This is the link between shoulder and elbow of a six-axis arm, which carries the elbow from one side. The datum is the output face of the shoulder reducer, 244 mm in diameter, with eighteen M12 threads in three groups at radii of 104 and 80 mm. The elbow reducer's axis is parallel, 870 mm away, and its output face, 204 mm in diameter, lies 77 mm farther out and has eighteen M10 threads at radii of 86 and 65 mm. On the outer side, 184 mm from the datum, two harness brackets need M8 threads on the line between the axes, at 158, 282, 418 and 542 mm from the shoulder. On both narrow sides, 655 mm from the shoulder and 126 mm out from the datum, optional stops need two M8 threads 60 mm apart, and zero marks need M6 threads beside both hubs. Both reducers are greased through this link and screwed on from outside. In the middle of their output faces the heads of the input gears' screws stand out, by 7 mm at the shoulder and 5 mm at the elbow. The shoulder drives it with up to 8,400 N m, it should bend little, and 500 are made a year.

Stiffness matters more than strength here, so I choose ductile iron, more than twice as stiff as aluminium. A hollow box is the efficient section, and at this volume a sand casting with a long core gives it in one piece.

The waist is 172 mm wide and 97 mm deep, with walls of 12 mm. Its section modulus is about 208,000 mm³ after corners and draft, so 8,400 N m gives 40 MPa. Toward the ends the box grows into round hubs of 296 and 244 mm.

Deep pockets from outside let a driver reach the hub screws; their floors leave 34 and 30 mm of iron. The hub faces look the same way, so both are milled in one set-up, which keeps the axes parallel. Each has a recess 4 mm deep that centres on its reducer. Two 54 mm holes in the inner face support the core and let its sand out. A plug in each pocket floor takes the grease.

CAD program (FreeCAD, mm):

```python
"""Lower arm. The origin lies on the shoulder axis, 88 mm inward of the shoulder reducer's output face; z runs to the elbow, and -y points outward."""

import math
import FreeCAD as App
import Part
from FreeCAD import Vector

X, Y, Z = Vector(1, 0, 0), Vector(0, 1, 0), Vector(0, 0, 1)


def plane_at(origin, x_dir, z_dir):
    return App.Placement(Vector(*origin), App.Rotation(x_dir, z_dir.cross(x_dir), z_dir, "ZXY"))


def facing(normal, x=0, y=0, z=0):
    return plane_at((x, y, z), Y if abs(normal.x) > 0.9 else X, normal)


def shifted(plane, x=0, y=0, z=0):
    """The plane, moved along its own axes."""
    return plane * App.Placement(Vector(x, y, z), App.Rotation())


def placed(plane, shape):
    return shape.transformed(plane.toMatrix())


def polar(r, angle):
    return (r * math.cos(math.radians(angle)), r * math.sin(math.radians(angle)))


def clusters(outer, inner):
    """Three groups of six screws, between the crankshafts of a cycloidal reducer."""
    group = [(outer, a) for a in (-21, -7, 7, 21)] + [(inner, a) for a in (-9, 9)]
    return tuple(polar(r, middle + a) for middle in (60, 180, 300) for r, a in group)


ARM_L = 870
STOCK = 3  # on cast faces that are machined
SEAT_LEAD = 1
LEAD_SLOPE = math.tan(math.radians(30))
PITCH = {6: 1, 8: 1.25}
CLEARANCE = {10: 11, 12: 13.5}
COUNTERBORE = {10: 17.5, 12: 20}
PLUG_M, PLUG_PITCH, PLUG_SPOT = 10, 1, 18  # grease ports, DIN 908 M10x1
SHOULDER_OUT_D, SHOULDER_OUT_Z, SHOULDER_POINTS = 244, 43, clusters(104, 80)
ELBOW_OUT_D, ELBOW_OUT_Z, ELBOW_POINTS = 204, 45, clusters(86, 65)
TOWER_FRONT = -45
ARM_ROWS = ((0, -100, -262, 143), (87, -104, -264, 129), (174, -116, -266, 109), (261, -136, -267, 96), (348, -154, -267, 89), (435, -165, -267, 86),
            (522, -170, -267, 86), (609, -171, -267, 89), (696, -170, -268, 100), (783, -168, -268, 112), (ARM_L, -167, -268, 118))
ARM_WALL, ARM_CORNER = 12, 24
LOWER_HUB_D, UPPER_HUB_D, HUB_RECESS = 296, 244, 4
LOWER_HUB_Y = TOWER_FRONT - SHOULDER_OUT_Z
ELBOW_SEAT_Y = -120
UPPER_HUB_Y = ELBOW_SEAT_Y - ELBOW_OUT_Z
LOWER_POCKET_Y, UPPER_POCKET_Y = -122, -195
ARM_SLOPES = (((-165, -160), (-274, 215)), ((-274, 695), (-197, 1000)))  # (y, z) lines along which the rims fall toward the ends
LOWER_HUB = plane_at((0, LOWER_HUB_Y, 0), Z, -Y)
UPPER_HUB = plane_at((0, UPPER_HUB_Y, ARM_L), Z, -Y)
ARM_PLUGS = (facing(-Y, 0, LOWER_POCKET_Y + 1, 28), facing(-Y, 0, UPPER_POCKET_Y + 1, ARM_L - 28))  # grease goes in over the input gears, through the reducer, and out beside the motor
CORE_HOLE_D, CORE_HOLES = 54, (facing(Y, 0, -144, 340), facing(Y, 0, -167, 630))
STOP_LUG_X, STOP_LUG_Y, STOP_LUG_Z = 108, -214, 655
RIM_LUGS = ((146, -216, 0, 51), (89, -168, -124, 20), (126, -206, ARM_L, 18))  # zero marks: the mouth of each lug's tapped hole, and half its length
RIM_SCALLOP, SIDE_HOLE = facing(-Y, -46, -220, 965), facing(-X, -109, -206, 188)  # in the rim of the upper hub; tapped in the rear face
TROUGH_Y, TROUGH_Z = -272, (220, 480)
BRACKET_T = 6.35
TROUGH_BOLTS = [facing(-Y, 0, TROUGH_Y, z + dz) for z in TROUGH_Z for dz in (-62, 62)]


def outline(points, radii):
    """A closed wire through the points, each corner rounded to its own radius."""
    corners = []
    for i, (p, r) in enumerate(zip(points, radii)):
        u = (points[i - 1] - p).normalize()
        v = (points[(i + 1) % len(points)] - p).normalize()
        half = u.getAngle(v) / 2
        inward = (u + v).normalize()
        reach = r / math.tan(half)
        corners.append((p + u * reach, p + inward * (r / math.sin(half) - r), p + v * reach))
    edges = []
    for i, (start, middle, end) in enumerate(corners):
        if radii[i]:
            edges.append(Part.Arc(start, middle, end).toShape())
        edges.append(Part.LineSegment(end, corners[(i + 1) % len(corners)][0]).toShape())
    return Part.Wire(edges)


def rectangle(a, b, r, z):
    """Centred, with half sides a and b."""
    return outline([Vector(-a, -b, z), Vector(a, -b, z), Vector(a, b, z), Vector(-a, b, z)], [r] * 4)


def oval(r0, r1, distance):
    """Two circles along x, joined by their tangents."""
    angle = math.degrees(math.acos((r0 - r1) / distance))
    (a, b), (c, d) = polar(r0, angle), polar(r1, angle)
    return Part.Wire([
        Part.Arc(Vector(a, b, 0), Vector(-r0, 0, 0), Vector(a, -b, 0)).toShape(),
        Part.LineSegment(Vector(a, -b, 0), Vector(distance + c, -d, 0)).toShape(),
        Part.Arc(Vector(distance + c, -d, 0), Vector(distance + r1, 0, 0), Vector(distance + c, d, 0)).toShape(),
        Part.LineSegment(Vector(distance + c, d, 0), Vector(a, b, 0)).toShape(),
    ])


def boss(plane, d, z0, z1):
    return placed(plane, Part.makeCylinder(d / 2, z1 - z0, Vector(0, 0, z0)))


def spin(points, plane):
    """Revolves (r, z) points about the plane's normal."""
    profile = [Vector(r, 0, z) for r, z in points]
    face = Part.Face(Part.makePolygon(profile + profile[:1]))
    return placed(plane, face.revolve(Vector(0, 0, 0), Z, 360))


def lump(plane, a, b, corner, height, edge, draft):
    """A drafted cast body with a rounded top edge."""
    inset = height * math.tan(math.radians(draft))
    body = Part.makeLoft([rectangle(a, b, corner, 0), rectangle(a - inset, b - inset, corner - inset, height)], True, True)
    top = [e for e in body.Edges if e.BoundBox.ZMin > height - 0.01]
    return placed(plane, body.makeFillet(edge, top))


def drilled(plane, points, d, depth):
    return [boss(shifted(plane, x, y), d, -depth, 0) for x, y in points]


def tapped(plane, points, m, depth, pitch=0):
    """Holes at thread diameter, with the tap drill running on below."""
    pitch = pitch or PITCH[m]
    drill = round(m - pitch + 0.01, 1)  # stock drills
    end = depth + 2 * pitch
    section = ((0, 0), (m / 2, 0), (m / 2, -depth), (drill / 2, -depth), (drill / 2, -end), (0, -end))
    return [spin(section, shifted(plane, x, y)) for x, y in points]


def face_off(plane, d, above=STOCK + 1):
    return boss(plane, d, 0, above)


def pilot(plane, d, depth, lead=SEAT_LEAD):
    return spin(((0, 0), (d / 2 + lead * LEAD_SLOPE, 0), (d / 2, -lead), (d / 2, -depth), (0, -depth)), plane)


def counterbored(plane, points, m, grip, top):
    """Clearance holes, with the heads sunk from top above the joint face."""
    return [*drilled(shifted(plane, z=top), points, COUNTERBORE[m], top - grip),
            *drilled(shifted(plane, z=grip), points, CLEARANCE[m], grip + 1)]


def grease_port(plane, depth):
    return [*drilled(plane, ((0, 0),), 6, depth), *tapped(plane, ((0, 0),), PLUG_M, 10, PLUG_PITCH)]


def arm_section(z, inner, outer, half, wall=0):
    """Both broad faces fall away from the parting, x = 0."""
    inner, outer, half = inner - wall, outer + wall, half - wall
    fall = half * math.tan(math.radians(2))
    points = ((0, outer), (half, outer + fall), (half, inner - fall), (0, inner), (-half, inner - fall), (-half, outer + fall))
    r = ARM_CORNER - wall
    return outline([Vector(x, y, z) for x, y in points], (0, r, r, 0, r, r))


def arm_loft(rows, wall=0):
    return Part.makeLoft([arm_section(*row, wall) for row in rows], True, False, False, 8)


def across_parting(points, half, lean=0):
    """A (y, z) outline drawn out to both sides of the parting, leaning along y."""
    profile = [Vector(0, y, z) for y, z in points]
    face = Part.Face(Part.makePolygon(profile + profile[:1]))
    return [face.extrude(Vector(side * half, half * math.tan(math.radians(lean)), 0)) for side in (1, -1)]


def arm_skin():
    skin = arm_loft(ARM_ROWS)
    skin = skin.fuse([boss(LOWER_HUB, LOWER_HUB_D, -HUB_RECESS - STOCK, 166),
                      boss(UPPER_HUB, UPPER_HUB_D, -HUB_RECESS - STOCK, 96)])
    for (y0, z0), (y1, z1) in ARM_SLOPES:
        skin = skin.cut(across_parting(((y0, z0), (y1, z1), (-320, z1), (-320, z0)), 170, 2))
    lumps = []
    for side in (1, -1):
        lumps.append(lump(facing(X * side, side * 70, STOP_LUG_Y, STOP_LUG_Z), 40, 19, 6, STOP_LUG_X - 70, 2, 2))
        for x, y, z, half in RIM_LUGS:
            lumps.append(lump(facing(X * side, side * (x - 40), y + half, z), half, 13, 9, 52, 4, 2))
    for hole in CORE_HOLES:
        lumps.append(spin(((0, -24), (44, -24), (35, STOCK), (0, STOCK)), hole))
    for bolt in TROUGH_BOLTS:
        lumps.append(spin(((0, -26), (31, -26), (14, 2), (0, 2.5)), bolt))
    return skin.fuse(lumps).removeSplitter()


def arm_room():
    room = arm_loft(ARM_ROWS[2:-2], ARM_WALL)
    return room.fuse([boss(hole, CORE_HOLE_D - 2 * STOCK, -45, STOCK + 1) for hole in CORE_HOLES])


def arm_pockets():
    """The two pockets in which the hub screws sit; each narrows toward the middle of the arm."""
    lower = plane_at((0, LOWER_POCKET_Y, 0), Z, -Y)
    upper = plane_at((0, UPPER_POCKET_Y, ARM_L), -Z, -Y)
    pockets = []
    for floor, small, large, depth in ((lower, (124, 86, 50), (131, 70, 68), 160), (upper, (101, 62, 52), (108, 42, 125), 90)):
        pockets.append(Part.makeLoft([placed(floor, oval(*small)), placed(shifted(floor, z=depth), oval(*large))], True, True))
    return pockets


def arm_grease_rooms():
    """One over each reducer's input gear."""
    return [placed(shifted(hub, z=-10), Part.makeCone(46, 40, 20)) for hub in (LOWER_HUB, UPPER_HUB)]


def hub_seat(hub, d, out_d):
    face = shifted(facing(Y, hub.Base.x, hub.Base.y, hub.Base.z), z=HUB_RECESS)
    return [face_off(face, d + 4), pilot(face, out_d, HUB_RECESS)]


def arm_casting():
    casting = arm_skin()
    for hollow in [arm_room(), *arm_pockets(), *arm_grease_rooms()]:
        casting = casting.cut(hollow)
    return casting


SEATS = [*hub_seat(LOWER_HUB, LOWER_HUB_D, SHOULDER_OUT_D), *hub_seat(UPPER_HUB, UPPER_HUB_D, ELBOW_OUT_D)]
for hole in CORE_HOLES:
    SEATS += [face_off(hole, 76, 8), boss(hole, CORE_HOLE_D, -10, 0)]
SEATS += [face_off(bolt, 36) for bolt in TROUGH_BOLTS]
SEATS.append(boss(RIM_SCALLOP, 24, -22, 0))

ARM_HOLES = []
for bolt in TROUGH_BOLTS:
    ARM_HOLES += tapped(bolt, ((0, 0),), 8, math.ceil(16 - BRACKET_T + 1.6 * PITCH[8]))
ARM_HOLES += counterbored(LOWER_HUB, SHOULDER_POINTS, 12, 25, LOWER_HUB_Y - LOWER_POCKET_Y + 1)
ARM_HOLES += counterbored(UPPER_HUB, ELBOW_POINTS, 10, 21, UPPER_HUB_Y - UPPER_POCKET_Y + 1)
for s in (1, -1):
    ARM_HOLES += tapped(facing(X * s, s * STOP_LUG_X, STOP_LUG_Y, STOP_LUG_Z), ((-30, 0), (30, 0)), 8, 12)
for x, y, z, _ in RIM_LUGS:
    ARM_HOLES += tapped(facing(-Y, 0, y, z), ((-x, 0), (x, 0)), 6, 10)
ARM_HOLES += tapped(SIDE_HOLE, ((0, 0),), 6, 8)
for port in ARM_PLUGS:
    ARM_HOLES += drilled(shifted(port, z=9), ((0, 0),), PLUG_SPOT, 9)
    ARM_HOLES += grease_port(port, 25)

part = arm_casting()
for seat in SEATS:
    part = part.cut(seat)

result = part.cut(ARM_HOLES).removeSplitter()
Part.show(result)
```
